A robot vacuum's right-hand wheel gearbox needs a removable lid, 200,000 a year, that keeps dust out and carries one end of the axle and of each gear pin. Measured from the axle at (0, 0), with z = 3 at the housing's joint face and rising into the gearbox, it meets a 1.4 mm housing wall and takes a flanged bush (9 × 5, flange 11 × 1, from z = 2.5 down to -2.5), the ends of three 2.5 mm pins at z = -0.9 at (-10.0, 55.6), (-4.1, 40.5) and (-2.5, 20.6), and 2 × 8 mm screws at (-23.4, 54.6), (-1, 78.6), (15.4, 29) and (-12, -15.6). The bush brings up to 71 N sideways and a pin up to 40 N, the gears' hubs end at z = 2.0, and a press tool must reach the axle's end at z = -2 from outside.

The lid locates shafts as well as closing the box, so it must register on the housing. A lip 0.9 mm thick stands 1.2 mm into the housing with 0.15 mm of play, and the stepped joint slows dust. The fine register comes from the gear pins, which are fast in the housing and have only 0.05 mm of play in the lid. I mould it in ABS as a shallow tray with a 1.5 mm plate.

The bush and pins need more depth than the plate has, so their bosses stand outward, the axle's to z = -3.7. Six crush ribs grip the bush with 0.09 mm of interference and spare the boss a full press fit. The pin holes are 2.55 mm, loose enough to slide over all three pins together.

Inside, the pin bosses end at z = 1.8, which leaves the gear hubs 0.2 mm. A 4 mm hole under the axle lets the press tool back it while the wheel goes on. The screw heads sit in 3.6 mm counterbores.

The model, in build123d:

```python
"""Right lid."""

import functools
import math
from build123d import *

DRAFT, FULL_DRAFT = 0.6, 1  # degrees: on the lid's bosses; on the housing's wall, which sets the lid's outline
LEAN, FULL_LEAN = (math.tan(math.radians(angle)) for angle in (DRAFT, FULL_DRAFT))
STANDING = (Align.CENTER, Align.CENTER, Align.MIN)


def polar(radius, angle, centre=(0, 0)):
    return Vector(centre) + Vector(radius, 0).rotate(Axis.Z, angle)


def bearing(a, b):
    """The direction from a to b, in degrees from +X."""
    return math.degrees(math.atan2((b - a).Y, (b - a).X))


AXLE = Vector(0, 0)
MOTOR = Vector(0, 64)
PINION_TEETH = 14
MODULES, WHEEL_TEETH = (0.5, 0.6, 0.7, 0.8), (38, 40, 43, 38)
SPANS = [module * (PINION_TEETH + teeth) / 2 for module, teeth in zip(MODULES, WHEEL_TEETH)]
FIRST_PIN, THIRD_PIN = polar(SPANS[0], 220, MOTOR), polar(SPANS[3], 97)
PIN_GAP = (THIRD_PIN - FIRST_PIN).length
KNEE = math.degrees(math.acos((SPANS[1] ** 2 + PIN_GAP**2 - SPANS[2] ** 2) / (2 * SPANS[1] * PIN_GAP)))
SECOND_PIN = polar(SPANS[1], bearing(FIRST_PIN, THIRD_PIN) + KNEE, FIRST_PIN)
PINS = [FIRST_PIN, SECOND_PIN, THIRD_PIN]
PIN_D = 2.5
PIN_FOOT = -0.9
PIN_BOSS_D = 4.8
LID_BOSS_TOP = 1.8
WALL = 1.6  # from the outline GEARBOX to the housing's inside at the joint; draft leaves 1.4 of wall there
SEAM = 3
DECK_UNDER = 14.4
GEARBOX = [(AXLE, 18.9), (THIRD_PIN, 18), ((33, 48), -22), (MOTOR, 14.2), ((-12, 59), 10), ((-13.4, 47), 10), ((-12.8, 37), 10), ((-30.4, 26), -10), (THIRD_PIN, 18)]
LID_SCREWS = [Vector(-23.4, 54.6), Vector(-1, 78.6), Vector(15.4, 29), Vector(-12, -15.6)]
LOBE_D, LID_PLATE, LIP, LIP_HEIGHT, LID_EDGE = 5.4, 1.5, 0.9, 1.2, 0.6  # lid
CLEAR_D = 2.2
COUNTERBORE_D = 3.6
LID_SCREW_SEAT = 1.4
LEAD_IN, LOCATING_PLAY = 0.3, 0.15
BUSH_D = 9
BUSH_LENGTH = 5
BUSH_FLANGE = 1
SEAT_PLAY, CRUSH_RIBS, CRUSH_RIB_ANGLE, CRUSH = 0.05, 6, 3, 0.09  # the bushes are pressed on narrow ribs only
BUSH_BOSS_D = 13.4
LID_FOOT = -3.7
ANVIL_HOLE_D = 4
BUSH_SEAT = BUSH_LENGTH + 0.1


def level(z):
    return Plane.XY.offset(z)


def belt(circles, inset=0):
    """The outline that runs anticlockwise round circles (centre, radius); a negative radius is a hollow."""
    rings = [(Vector(centre), radius - inset) for centre, radius in circles]
    pairs = list(zip(rings, rings[1:] + rings[:1]))
    normals = [bearing(a, b) - math.degrees(math.acos((ra - rb) / (b - a).length)) for (a, ra), (b, rb) in pairs]
    with BuildSketch() as outline:
        with BuildLine():
            for k, ((a, ra), (b, rb)) in enumerate(pairs):
                come, go = normals[k - 1], normals[k]
                turn = (go - come) % 360 if ra > 0 else -((come - go) % 360)
                ThreePointArc(*(polar(ra, come + turn * part, a) for part in (0, 0.5, 1)))
                Line(polar(ra, go, a), polar(rb, go, b))
        make_face()
    return outline.sketch


def sector(inner, outer, angles, centre=(0, 0)):
    """A part of a ring."""
    start, end = angles
    with BuildSketch() as outline:
        with BuildLine():
            ThreePointArc(*(polar(outer, angle, centre) for angle in (start, (start + end) / 2, end)))
            Line(polar(outer, end, centre), polar(inner, end, centre))
            ThreePointArc(*(polar(inner, angle, centre) for angle in (end, (start + end) / 2, start)))
            Line(polar(inner, start, centre), polar(outer, start, centre))
        make_face()
    return outline.sketch


def boss(spots, d, foot, tip, mode=Mode.ADD, lean=LEAN):
    """Drafted round bosses or cored holes: d at the height foot, narrowing toward the height tip."""
    wide, narrow = d / 2, d / 2 - abs(tip - foot) * lean
    with Locations([Pos(0, 0, min(foot, tip)) * Pos(spot) for spot in spots]):
        Cone(*((wide, narrow) if tip > foot else (narrow, wide)), abs(tip - foot), align=STANDING, mode=mode)


def bore(spots, d, mouth, floor, lead_in=0):
    """Straight holes from the height mouth to the height floor, with a chamfer at the mouth."""
    way = 0 if floor > mouth else 180
    with Locations([Pos(0, 0, mouth) * Pos(spot) * Rot(X=way) for spot in spots]):
        Cylinder(d / 2, abs(floor - mouth), align=STANDING, mode=Mode.SUBTRACT)
        if lead_in:
            Cone(d / 2 + lead_in, d / 2, lead_in, align=STANDING, mode=Mode.SUBTRACT)


def bush_seat(mouth, floor):
    """A seat that just clears its bush. Crush ribs take up the scatter of the sizes, so that the boss is hardly strained."""
    bore([AXLE], BUSH_D + SEAT_PLAY, mouth, floor, LEAD_IN)
    for angle in range(0, 360, 360 // CRUSH_RIBS):
        rib = sector((BUSH_D - CRUSH) / 2, BUSH_D / 2 + LEAD_IN, (angle, angle + CRUSH_RIB_ANGLE))
        extrude(level(floor) * rib, abs(floor - mouth) - LEAD_IN, dir=(0, 0, mouth - floor))


@functools.cache
def make_right_lid():
    """A shallow tray with a locating lip; the bosses of axle and pins stand out of it."""
    inset = (DECK_UNDER - SEAM) * FULL_LEAN
    with BuildPart() as lid:
        with BuildSketch():
            add(belt(GEARBOX, inset))
        extrude(amount=SEAM)
        fillet(lid.edges().group_by(Axis.Z)[0], LID_EDGE)
        with BuildSketch(level(SEAM)):
            add(belt(GEARBOX, WALL + LOCATING_PLAY))
            with Locations(LID_SCREWS):
                Circle(LOBE_D / 2 + LOCATING_PLAY, mode=Mode.SUBTRACT)
        extrude(amount=LIP_HEIGHT)
        with BuildSketch(level(LID_PLATE)):
            add(belt(GEARBOX, WALL + LOCATING_PLAY + LIP))
        extrude(amount=SEAM + LIP_HEIGHT, mode=Mode.SUBTRACT)
        with BuildSketch():
            with Locations(LID_SCREWS):
                Circle(LOBE_D / 2)
        extrude(amount=SEAM)
        boss([AXLE], BUSH_BOSS_D, 0, LID_FOOT)
        boss(PINS, PIN_BOSS_D + 0.4, 0, PIN_FOOT - 1.1)
        boss(PINS, PIN_BOSS_D, LID_PLATE, LID_BOSS_TOP)
        fillet(lid.edges().filter_by_position(Axis.Z, LID_FOOT, PIN_FOOT), LID_EDGE)
        bush_seat(LID_PLATE, LID_PLATE + BUSH_FLANGE - BUSH_SEAT)
        bore([AXLE], ANVIL_HOLE_D, LID_FOOT, 0, LEAD_IN)
        bore(PINS, PIN_D + 0.05, LID_BOSS_TOP, PIN_FOOT - 0.1, LEAD_IN)
        bore(LID_SCREWS, COUNTERBORE_D, 0, LID_SCREW_SEAT)
        bore(LID_SCREWS, CLEAR_D, 0, SEAM)
    return lid.part


result = make_right_lid()
```
